In the base joint of a robot arm, two wire trunks, each 8 mm thick, rise through the 29 mm bore of a gear input and its pulley, which spin at up to 5,500 rpm; they need a lining that keeps them off that bore. Measured down from the gear's output face, the pulley ends at 62.5 mm and there is room to 70 mm, while the output face itself has a 34.6 mm hole and is covered by a hollow shaft with a recess of 40 mm diameter and 2 mm depth, screwed down on it and turning ±170° with the arm. The wires twist and rub inside the lining, which carries no other load, and 1,200 are needed a year.

The wires rub on this part all its life, so it is acetal, which is slippery and doesn't wear their sleeves. The tube is 27.5 mm outside and 24.5 mm inside. That leaves 0.75 mm to the spinning bore all round, and room for two 8 mm trunks side by side.

A flange of 39.9 mm diameter and 2 mm thickness fills the shaft's recess and is trapped on the output face, so no screw or glue is needed. The tube reaches 65.5 mm below that face, 3 mm past the pulley, so the wires can't touch the pulley's edge. Both mouths are chamfered.

It is turned from rod. Moulding would need draft: half a degree over 65.5 mm takes 0.6 mm a side, most of the gap or a good part of the 1.5 mm wall.

CAD program (FreeCAD, mm):

```python
"""J1 cable tube."""

import FreeCAD as App
import Part
from FreeCAD import Vector

LEAD = 0.5  # lead-in chamfers
SIZE25 = dict(flange=10, out=35.5, lid=5, bore=29)
HTD5 = dict(width=9)
TUBE_FLANGE = 2


def stepped(z, steps, inside=False, lead=LEAD):
    """A turned profile (r, z) from z through steps (diameter, up to z), with a chamfer on each corner that stands out."""
    way, points = -1 if inside else 1, []
    for k, (d, to) in enumerate(steps):
        r = d / 2
        first = k == 0 or way * (d - steps[k - 1][0]) > 2 * lead
        last = k == len(steps) - 1 or way * (d - steps[k + 1][0]) > 2 * lead
        points += [(r - way * lead, z), (r, z + lead)] if first else [(r, z)]
        points += [(r, to - lead), (r - way * lead, to)] if last else [(r, to)]
        z = to
    return points


def turned(outer, inner):
    """The solid between two profiles (r, z)."""
    points = [Vector(r, 0, z) for r, z in [*outer, *inner[::-1]]]
    profile = Part.Face(Part.makePolygon(points + points[:1]))
    return profile.revolve(Vector(0, 0, 0), Vector(0, 0, 1), 360)


def tube_sizes(unit):
    """Flange, outside and bore of the tube that lines a reducer."""
    return unit["bore"] + 11, unit["bore"] - 1.5, unit["bore"] - 4.5


def pulley_start(unit):
    """From a reducer's seat to the near face of its pulley."""
    return unit["flange"] + unit["lid"] + 1


def cable_tube(unit, belt):
    """Keeps the harness off the spinning input shaft. Its flange is trapped under the output shaft."""
    flange, d, bore = tube_sizes(unit)
    end = -(unit["out"] + pulley_start(unit) + belt["width"] + 5)
    outer = stepped(end, [(d, 0), (flange - 0.1, TUBE_FLANGE)], lead=0.3)
    inner = stepped(end, [(bore, TUBE_FLANGE)], inside=True)
    return turned(outer, inner)


result = cable_tube(SIZE25, HTD5)
Part.show(result)
```
